- Sets the play between a hypoid ring gear and its pinion, at the bending joint of a robot's wrist.
- Lies between the gear's flat back and the turning inner ring of a roller bearing. That ring has a 35 mm bore and is 58 mm across. A hub of 34.98 mm passes through the bearing, the shim and the gear.
- The bearing's outer ring begins just outside 58 mm, level with the inner one, and stands still.
- Ten M4 screws and two 4 mm dowels pass through all three parts, evenly spaced on a 44 mm circle.
- The joint passes 85 N m at peak by friction.
- The gap varies from 0.25 to 0.75 mm between wrists, and must be filled to 0.01 mm.
- Oil bath; 1,500 a year.

This shim is part of a friction joint, so it must be flat and hard as well as exact. Ten M4 at 4.5 kN, with a friction of 0.12 and a 22 mm radius, hold 10 × 4,500 × 0.12 × 0.022 = 119 N m, above the 85 N m peak. Spring steel, ground on both faces, keeps that clamping force; a soft shim would settle and let the screws go slack.

It is laser-cut as one ring with twelve equal 4.5 mm holes. The dowels pass with room to spare, since they locate the gear and not the shim.

The outside is 56 mm. That leaves 1 mm to the edge of the turning ring, so the shim cannot drag on the fixed one. The bore is 35.2 mm, 0.11 mm clear of the hub all round, so the hub keeps the shim central.

Grades from 0.2 to 0.8 mm, in steps of 0.02, bring any gap within 0.01 mm.

The model, in CadQuery:

```python
"""J5 ring shim."""

import cadquery as cq

CLEARANCE = 4.5
SHIM_T = 0.5
BORE, D = 35.2, 56

# ten inner screws and two dowels share one circle
holes = cq.Workplane("XY").polarArray(22, 0, 360, 12).circle(CLEARANCE / 2).extrude(SHIM_T)

ring = cq.Workplane("XY").circle(D / 2).circle(BORE / 2).extrude(SHIM_T).cut(holes)

result = ring
```
